One cover closes each side of a toy robot's gear case and carries the wheel's axle. Datum: x outward from the robot's middle along the wheel axis; (u, v) across it, in mm.
- Motor frame: end face x 14.5; 4.2 mm screw posts to x 18.8 at (-13.3, 0) and (13, 13.3), for 2.2 screws.
- Axle: steel, 3 mm, collar 4.6 x 0.9 from x 26.9. A child may pull the wheel outward with 67 N.
- Steel pin, 2 mm, at (11, 0), ending at x 29.2.
- Gears up to 17.65 across on both lines, x 14.9 to 26.9; motor pinion 6.35 across at (5.5, 9.5).
- The other motor's shaft reaches x 15.7 at (5.5, -9.5).
- Body wall, x 30.7 to 32.7: 7.2 hole for the axle's bearing. Inside it, from x 29.05, a fork 5.27 wide at the pin's line stops the case turning.
- Greased once for life. 400,000 a year.

Acetal runs on greased steel, so the cover itself can be the bearing and no bush is bought. It is injection moulded with the gear room on the core.

The room follows the two gear lines at a radius of 9.4 mm at the rim, at least 0.4 mm clear of the teeth, with a bulge for the motor pinion and a notch in the rim for the other motor's shaft. Walls are 1.3 mm and the end wall 1.4 mm.

The axle's bore is 3.12 mm and 4.5 mm long. It runs out through a sleeve of about 7 mm that rests in the body's hole, so wheel loads go straight into the body. The axle's collar lies in a pocket with 0.2 mm of end play. A 67 N pull presses it on about 6.3 mm² of acetal: 10.6 MPa, which acetal bears easily.

A 5 mm boss over the pin's end enters the fork and takes the case's torque. Two ears fit over the screw posts, which locates the cover before it is screwed down.

The model, in build123d:

```python
"""Gear cover. Here z is the brief's x, outward from the robot's middle, and x and y are its u and v."""

import math
from build123d import *

WALL = 2.0
DRAFT = 0.7
CLEAR_D = 2.5
BODY_HALF = 32.7
MODULE = 0.5
PINION_Z = 10
GEAR_Z = 34
CENTRES = MODULE * (PINION_Z + GEAR_Z) / 2
MOTOR_AT = (CENTRES * math.cos(math.radians(60)), CENTRES * math.sin(math.radians(60)))
SHAFT_L = 38
SHAFT_OUT = 9.4
MOTOR_FACE, CASE_HALF, CASE_WALL, CASE_EAR, GEAR_ROOM_R, GEAR_ROOM_END, COVER_END = 12.9, 14.5, 1.3, 18.8, 9.4, 27.4, 28.8
CASE_SCREWS = [(-13.3, 0), (13, 13.3)]
GEAR_START = 14.9
GEAR_STEP = 3
PIN_D, PIN_L, PIN_FROM, RUN = 2, 20, 9.2, 0.12
AXLE_D = 3
BEARING_D = 7
PIN_BOSS_D = 5
COLLAR_X = GEAR_START + 4 * GEAR_STEP
COLLAR_D = 4.6
COLLAR_T = 0.9
SUB = Mode.SUBTRACT


def lean(length, degrees=DRAFT):
    return abs(length) * math.tan(math.radians(degrees))


def rod(a, b, d, end_d=None):
    """A cylinder, or a cone, from a to b."""
    way = Vector(b) - Vector(a)
    plane = Plane(a, z_dir=way)
    plane = Plane(a, x_dir=plane.x_dir + plane.y_dir * 0.6, z_dir=way)
    if end_d is None:
        return Solid.make_cylinder(d / 2, way.length, plane)
    return Solid.make_cone(d / 2, end_d / 2, way.length, plane)


def block(x0, x1, y0, y1, z0, z1):
    (x0, x1), (y0, y1), (z0, z1) = sorted((x0, x1)), sorted((y0, y1)), sorted((z0, z1))
    return Solid.make_box(x1 - x0, y1 - y0, z1 - z0, Plane((x0, y0, z0)))


def bore(d, z0, z1, at=(0, 0), lead=0.25):
    """A hole from z0 to z1 with a lead-in at z0."""
    return rod((*at, z0), (*at, z1), d).fuse(rod((*at, z0), (*at, z0 + math.copysign(lead, z1 - z0)), d + 2 * lead, d))


def tapered(outline, *levels):
    """A solid through the sketch outline(grow) at each (z, grow)."""
    return Solid.make_loft([(Pos(0, 0, z) * outline(grow)).faces()[0].outer_wire() for z, grow in levels], True)


def gear_room(grow):
    with BuildSketch() as section:
        with Locations((CENTRES / 2, 0)):
            SlotCenterToCenter(CENTRES, 2 * (GEAR_ROOM_R + grow))
        with Locations(MOTOR_AT):
            Circle(3.6 + grow)
    return section.sketch


def shaft_notch(grow=0.0):
    """Room in the cover's rim for the rear end of the other motor's shaft."""
    u, v = MOTOR_AT
    return block(u - 1.6 - grow, u + 1.6 + grow, -v - 4, -v + 2, 10, SHAFT_L - SHAFT_OUT - MOTOR_FACE + 0.8 + grow)


draft, stack, thrust = lean(COVER_END - CASE_HALF, 0.65), GEAR_START + 4 * GEAR_STEP, COLLAR_X + COLLAR_T + 0.2
with BuildPart() as part:
    add(tapered(gear_room, (CASE_HALF, CASE_WALL), (COVER_END, CASE_WALL - draft)))
    add([rod((*at, CASE_EAR - 0.8), (*at, CASE_EAR + 1.5), 6.4) for at in CASE_SCREWS])
    add([rod((0, 0, COVER_END), (0, 0, BODY_HALF - 0.2), BEARING_D + 0.06, BEARING_D - 0.03), rod((CENTRES, 0, COVER_END), (CENTRES, 0, BODY_HALF - WALL - 0.4), PIN_BOSS_D)])
    add(tapered(gear_room, (CASE_HALF, 0), (GEAR_ROOM_END, -draft)), mode=SUB)
    add(rod((CENTRES, 0, stack), (CENTRES, 0, COVER_END), 4))
    add([shaft_notch(), rod((0, 0, stack), (0, 0, thrust), COLLAR_D + 0.5), bore(AXLE_D + RUN, thrust, 40), bore(PIN_D + 0.06, stack, PIN_FROM + PIN_L + 0.2, (CENTRES, 0))], mode=SUB)
    for at in CASE_SCREWS:
        add([rod((*at, 10), (*at, CASE_EAR), 4.5, 4.3), rod((*at, 10), (*at, 25), CLEAR_D)], mode=SUB)

result = part.part
```
